On the side wall of a camera's steel back sits a sliding latch, and this piece carries it. The 0.61 mm wall is flat from 12 to 22 mm forward of the back's rear face and for 32.7 mm above and below mid-height, where raised rims begin. The latch's housing is held by two M1.6 countersunk screws, 16.6 mm forward and 14 mm above and below mid-height, whose ends reach 1.6 mm beyond the housing's seat. Under the housing, in a channel 2.05 mm deep, a 1.9 mm steel bar slides up and down with its inner face 2.35 mm outside the wall, against a spring that reaches 8 N. 20,000 a year are needed, and the back is painted black once this piece is on it.

The wall is too thin to thread: 0.61 mm is under two pitches of M1.6. The base gives the screws something to hold, and its outer face is the track for the bar.

A thickness of 2.28 mm puts the track 0.07 mm inside the bar's inner face, about half of the 0.15 mm of play that the housing's channel gives the bar. The housing sits on the base, so a thicker or thinner sheet moves both and doesn't pinch the bar. The screws engage 1.6 mm, about four and a half threads, and end 0.68 mm short of the wall, so they can't push into it.

It is a plain strip, 64.8 by 9.6 mm with 1 mm corners, which fills the flat of the wall with 0.3 mm to spare at each rim and backs the bar over most of its length. The two holes are tapped right through.

DC01 steel is blanked, dimpled on its inner face, drilled and tapped. The dimples, which the program leaves out, are for projection welding to the much thinner wall of the steel back. The base takes the same paint; the tapped holes are plugged meanwhile, as the wall closes their inner ends and paint would clog the threads.

CAD program (FreeCAD, mm):

```python
"""Latch base.

x counts from the camera's middle, with the wall's outer face at -61.5;
y counts forward from the back's rear face, z up from mid-height.
"""

import FreeCAD as App
import Part
from FreeCAD import Vector

LEATHER = 0.5
WIDTH, CORNER = 124, 12
PANEL = 32.7
LATCH_BASE_T = 2.28
LATCH_Y = (9.5, 21.6)
LATCH_STUD = (16.6, 14)

y, z = LATCH_STUD
x = LEATHER - WIDTH / 2

base = Part.makeBox(
    LATCH_BASE_T,
    LATCH_Y[1] - CORNER,
    2 * (PANEL - 0.3),
    Vector(x - LATCH_BASE_T, CORNER, -(PANEL - 0.3)),
)
corners = [e for e in base.Edges if e.BoundBox.XLength > LATCH_BASE_T / 2]
base = base.makeFillet(1, corners)

studs = [
    Part.makeCylinder(1.6 / 2, LATCH_BASE_T, Vector(x, y, side * z), Vector(-1, 0, 0))
    for side in (-1, 1)
]

result = base.cut(studs)
Part.show(result)
```
